The core is the fixed pole of a breaker's trip magnet: the plunger jumps up to it on a short circuit. Measure from the plane where the plunger's flat top, 5 mm in diameter, stops; heights run upward on the common axis.

- Bobbin: plastic, with a bore of 5.54 mm from -0.2 to 5.2. The core must hold in it without glue.
- Yoke: a steel plate from 5.2 to 6.2 with a 5.8 mm hole. It must pass its flux to the core.
- Plunger spring: 2.9 mm outside diameter, standing on the plunger. It needs a seat at height 4.0 and pushes with up to 3.8 N.
- Striker: a 2.0 mm rod on the plunger that slides right through the core.
- Trip slide: rests at height 7.0.
- Case: a rib with its underside at 7.1 reaches 1.8 mm in over one edge of the core, to hold it down.

The plunger strikes hard at full fault current. We make 2,000,000 breakers a year, one core in each.

A magnet pole wants soft, low-carbon iron, and a round headed shape at this number wants cold heading, so the core is C10C steel, zinc-plated.

The shank is 5.6 mm in diameter and 6.2 mm long. It is knurled, and bites into the 5.54 mm bore as it is pressed home. A head 7.6 mm wide and 0.8 mm thick lands on the yoke, which sets the depth and gives the flux a flat ring to cross. Its top at 7.0 is the slide's rest. The plunger's blows drive the core up, off the yoke. The knurl resists them, and if it ever creeps, the case's rib stops the head after 0.1 mm.

From below, a pocket 3.2 mm wide and 4 mm deep takes the spring, so the spring doesn't hold the poles apart. The ring left round it still offers about 13 mm² of flat pole face. Above the pocket a 2.3 mm hole guides the striker with 0.15 mm of play all round. The punch forms the pocket, and only the remaining web has to be pierced.

The model, in CadQuery:

```python
"""Core."""

import cadquery as cq

CORE_D, CORE_L, CORE_HEAD_D, CORE_HEAD_H, CORE_BORE, CORE_POCKET_D, CORE_POCKET_L = 5.6, 6.2, 7.6, 0.8, 2.3, 3.2, 4


def core_blank():
    head = (
        cq.Workplane("XY", origin=(0, 0, CORE_L))
        .circle(CORE_HEAD_D / 2)
        .extrude(CORE_HEAD_H)
        .edges("%CIRCLE")
        .fillet(0.2)
    )
    return (
        cq.Workplane("XY")
        .circle(CORE_D / 2)
        .extrude(CORE_L)
        .faces("<Z")
        .edges()
        .fillet(0.2)
        .union(head)
    )


core = (
    core_blank()
    .faces("<Z")
    .workplane(origin=(0, 0, 0))
    .cboreHole(CORE_BORE, CORE_POCKET_D, CORE_POCKET_L)
)

result = core
```
